The part sits on eight rubber dampers below a drone's body and carries a stabilised camera mount underneath. From its centre, the dampers' M4 threads lie at 56 and 88 mm, and at 88 and 56 mm, in all four quarters. The mount's socket has a 92 mm flange with four M4 threads on an 83 mm circle, on the diagonals; wires and plugs come up through its 64 mm bore, out of a 59 mm bore in the part of the mount that plugs in from below. Four posts in rubber sleeves, 12 mm across, stand at 96 mm in both directions and should end any sideways sway after 4 mm. The body's underside is 14 mm above the dampers' top faces. A firm landing pulls down on the socket with 1 kN. Build 60 a year.

A landing bends this part between the dampers and the socket's screws. At the line through two of those screws the moment is 250 N x 58.7 mm + 250 N x 26.7 mm = 21 N m, and it stays so across the bore, where 141 mm of width is left. With 5 mm phenolic laminate that is 36 MPa on average if the socket's flange gives no help; 3 mm would see 101 MPa. Beside the screws it will be higher, perhaps nearly 60 MPa at 5 mm, to be tested. The thickness still leaves 9 mm below the body for screw heads and bounce.

Routing suits the flat shape. The outline is 200 mm square, and each corner is scooped out at 10 mm radius round its post. That leaves 4 mm to the rubber sleeve, and the four scoops together stop sway in every direction. The central hole matches the 59 mm bore below, and twelve 4.5 mm holes take the screws.

The model, in build123d:

```python
"""Floating plate."""

from math import cos, radians, sin
from build123d import *

CLEAR = {2.5: 2.9, 3: 3.4, 4: 4.5, 5: 5.5, 6.35: 6.8}
ARM_ANGLES = (45, 135, 225, 315)


def corners(x, y):
    return [(x, y), (-x, y), (-x, -y), (x, -y)]


def circle_of(radius, angles):
    return [(radius * cos(radians(a)), radius * sin(radians(a))) for a in angles]


ISOLATOR_W = 210
ISOLATOR_T = 5  # the plate carries the whole camera mount in a landing
ISOLATOR_POSTS = corners(96, 96)
DAMPERS = corners(56, 88) + corners(88, 56)
SNUBBER_D, SWAY = 12, 4  # rubber sleeves on the posts end the floating plate's sway
COUPLING_SCREWS = circle_of(41.5, ARM_ANGLES)
SPIGOT_BORE = 59


def round_holes(points, d):
    with Locations(*points):
        Circle(d / 2, mode=Mode.SUBTRACT)


with BuildPart() as plate:
    with BuildSketch() as plan:
        Rectangle(ISOLATOR_W - 10, ISOLATOR_W - 10)
        round_holes(ISOLATOR_POSTS, SNUBBER_D + 2 * SWAY)
        fillet(plan.vertices(), 2)
        round_holes([(0, 0)], SPIGOT_BORE)
        round_holes(COUPLING_SCREWS + DAMPERS, CLEAR[4])
    extrude(amount=ISOLATOR_T)

result = plate.part
```
